We need a port that brings oxygen or nitrogen at up to 5 bar through the rear wall of a laboratory instrument, 600 a year. The wall is 1.5 mm thick with a 10.5 mm hole, and an M10 x 1 locknut, 16 mm across flats and 5 mm high, clamps the port from inside. Outside, a soft 6 x 4 mm tube is pushed on and held by an M10 x 1 cap nut, whose 6.2 mm edge lies 10 mm inside its mouth and squeezes the tube; inside, a check valve or a flow restrictor screws in with an M5 stud 4 mm long and a sealing ring.

Brass suits oxygen and cuts cleanly, so the port is turned from 14.3 mm hexagon bar and nickel-plated. The hexagon, 3.5 mm thick, bears on the wall and takes the spanner.

Towards the tube, a nipple of 4.4 mm stretches the 4 mm bore, and its tip of 3.8 mm lets the tube start by hand. Behind it a cone widens to 8 mm over 3.5 mm. The cap nut's edge can come down to 13.5 mm from the wall, where the cone is 4.9 mm across, so it pinches the tube against the cone before the nut meets the hexagon.

Reliefs 2 mm wide lie on both sides of the hexagon. The inner one is longer than the wall is thick, so the locknut can run right up to the sheet.

The M5 thread is 6 mm deep for the 4 mm stud, and a 2.5 mm bore runs through.

The model, in OpenSCAD:

```openscad
// Bulkhead.

$fn = 96;
eps = 0.01;

TAP_DRILL = [[2, 1.6], [3, 2.5], [4, 3.3], [5, 4.2], [10, 9]];
GAS_THREAD = 10;
RELIEF_D = 8.4;
RELIEF_W = 2;
BULK_AF = 14.287;
BULK_HEX = 3.5;
BULK_SHANK = 12;
BULK_THREAD = 10.5;
BULK_L = 17;
BULK_BORE = 2.5;
CONE_D = 8;
CONE_L = 3.5;
NIPPLE_D = 4.4;
NIPPLE_TIP = [3.8, 1];
THREAD_LEAD = 0.7;
BULK_CHAMFER = [[14, BULK_HEX], [17, BULK_HEX - 0.9]];
// M5 gas ports
PORT = 5;
PORT_THREAD = 6;
PORT_DRILL = 8;

// A body turned about z from corners [diameter, z].
module turned(profile) {
    rotate_extrude()
        polygon([for (p = profile) [p[0] / 2, p[1]]]);
}

module hexagon(af, z0, z1) {
    translate([0, 0, z0])
        cylinder(d = af / cos(30), h = z1 - z0, $fn = 6);
}

// A tapped hole up from z that ends in the drill's point.
module tapped(z, d, thread, depth) {
    drill = lookup(d, TAP_DRILL);
    turned([[0, z - eps], [d, z - eps], [d, z + thread], [drill, z + thread],
            [drill, z + depth], [0, z + depth + 0.3 * drill]]);
}

module bulkhead() {
    d = GAS_THREAD;
    neck = BULK_HEX + RELIEF_W;
    lead = THREAD_LEAD;

    difference() {
        union() {
            turned([[0, -BULK_SHANK], [d - 2 * lead, -BULK_SHANK], [d, lead - BULK_SHANK],
                    [d, -RELIEF_W], [RELIEF_D, -RELIEF_W], [RELIEF_D, neck],
                    [d, neck], [d, BULK_THREAD - lead], [d - 2 * lead, BULK_THREAD],
                    [CONE_D, BULK_THREAD], [NIPPLE_D, BULK_THREAD + CONE_L],
                    [NIPPLE_D, BULK_L - NIPPLE_TIP[1]], [NIPPLE_TIP[0], BULK_L], [0, BULK_L]]);
            hexagon(BULK_AF, 0, BULK_HEX);
        }
        turned(concat(BULK_CHAMFER, [[BULK_CHAMFER[1][0], BULK_HEX + eps],
                                     [BULK_CHAMFER[0][0], BULK_HEX + eps]]));
        translate([0, 0, -BULK_SHANK - eps])
            cylinder(d = BULK_BORE, h = BULK_SHANK + BULK_L + 2 * eps);
        tapped(-BULK_SHANK, PORT, PORT_THREAD, PORT_DRILL);
    }
}

bulkhead();
```
